For a 2 hp four-pole pump motor on 460 V, three phases, 60 Hz, we need the stator core that carries the winding. The yearly number is 3,000.

Radii and diameters are from the shaft's axis; lengths run rearward from the shell's front end.

- Shell: steel, 164.40 mm bore, 1.8 mm wall. The core sits from 49 to 134 mm and must not slip in it
- Rotor: 97.3 mm across, the same length, with a 0.35 mm air gap
- Winding: 36 slots, each with 53 wires of 0.9 mm, drawn in from the bore. Slot insulation is 0.25 mm thick
- Four M5 through bolts pass inside the shell, on a 154 mm circle, 45° from the top

Peak torque is 24 N m. The motor runs continuously in rooms of up to 40 °C, and the finished winding is varnished with the core.

The field reverses 120 times a second and would drive eddy currents in solid iron. The core is therefore a stack of 170 stamped laminations, 0.5 mm thick, in M400-50A. They interlock in the die, and the outside is ground for the shell.

Thirty-six slots give three per pole and phase. The teeth are an even 4.3 mm wide, so the slots widen outward from 4.4 to 6.7 mm and end round. Each has about 92 mm² for 34 mm² of bare copper, which leaves room for enamel, insulation and the gaps between round wires. The mouth is 2.6 mm wide and passes two wires abreast.

At 164.48 mm the core is 0.08 mm larger than the shell's bore. That stretches the shell to about 100 MPa and presses with 2.2 MPa. At a friction of 0.1 the fit holds some 750 N m, against 24.

Four grooves, 6.5 mm wide, let the bolts pass. They lie behind teeth, where the iron is deepest.

The model, in build123d:

```python
"""Stator core. x = 0 is the middle of its length, 91.5 mm behind the shell's front end; X points forward and Z up."""

from math import radians, tan
from build123d import *

QUARTERS = (45, 135, 225, 315)
SHELL_D = 168
SHELL_T = 1.8
SHELL_BORE = SHELL_D - 2 * SHELL_T
TIE_PCD = 154
STACK_L = 85
STATOR_BORE = 98
STATOR_D = SHELL_BORE + 0.08    # pressed into the shell
SLOTS, SLOT_FROM, SLOT_TO, SLOT_MOUTH, TOOTH_W = 36, 50, 63, 2.6, 4.3


def across(x, way=1):
    """The plane square to the shaft at x; its own x points up."""
    return Plane((x, 0, 0), x_dir=(0, 0, 1), z_dir=(way, 0, 0))


def drop(r0, w0, r1, w1, round_root=True):
    """A slot along +u from radius r0 to r1, w0 and w1 wide, with a round outer end."""
    with BuildSketch() as slot:
        with BuildLine():
            Line((r0, -w0 / 2), (r1, -w1 / 2))
            TangentArc((r1, -w1 / 2), (r1, w1 / 2), tangent=(r1 - r0, (w0 - w1) / 2))
            Line((r1, w1 / 2), (r0, w0 / 2))
            if round_root:
                ThreePointArc((r0, w0 / 2), (r0 - w0 / 2, 0), (r0, -w0 / 2))
            else:
                Line((r0, w0 / 2), (r0, -w0 / 2))
        make_face()
    return slot.sketch


def slot_width(r):
    """Between two teeth of even width, at this radius."""
    return 2 * r * tan(radians(180 / SLOTS)) - TOOTH_W


def stator_slot(inset=0.0, start=SLOT_FROM):
    """A slot, less inset at its walls."""
    return drop(start, slot_width(start) - 2 * inset, SLOT_TO, slot_width(SLOT_TO) - 2 * inset, round_root=False)


stock = 0

with BuildPart() as core:
    with BuildSketch(across(0)):
        Circle(STATOR_D / 2 + stock)
        Circle(STATOR_BORE / 2, mode=Mode.SUBTRACT)
        with PolarLocations(0, SLOTS):
            add(stator_slot(), mode=Mode.SUBTRACT)
        with PolarLocations(SLOT_FROM - 0.5, SLOTS):
            Rectangle(3, SLOT_MOUTH, mode=Mode.SUBTRACT)
        with PolarLocations(TIE_PCD / 2 + 5, 4, QUARTERS[0]):    # the through bolts pass here
            SlotCenterToCenter(10, 6.5, mode=Mode.SUBTRACT)
    extrude(amount=STACK_L / 2, both=True)

result = core.part
```
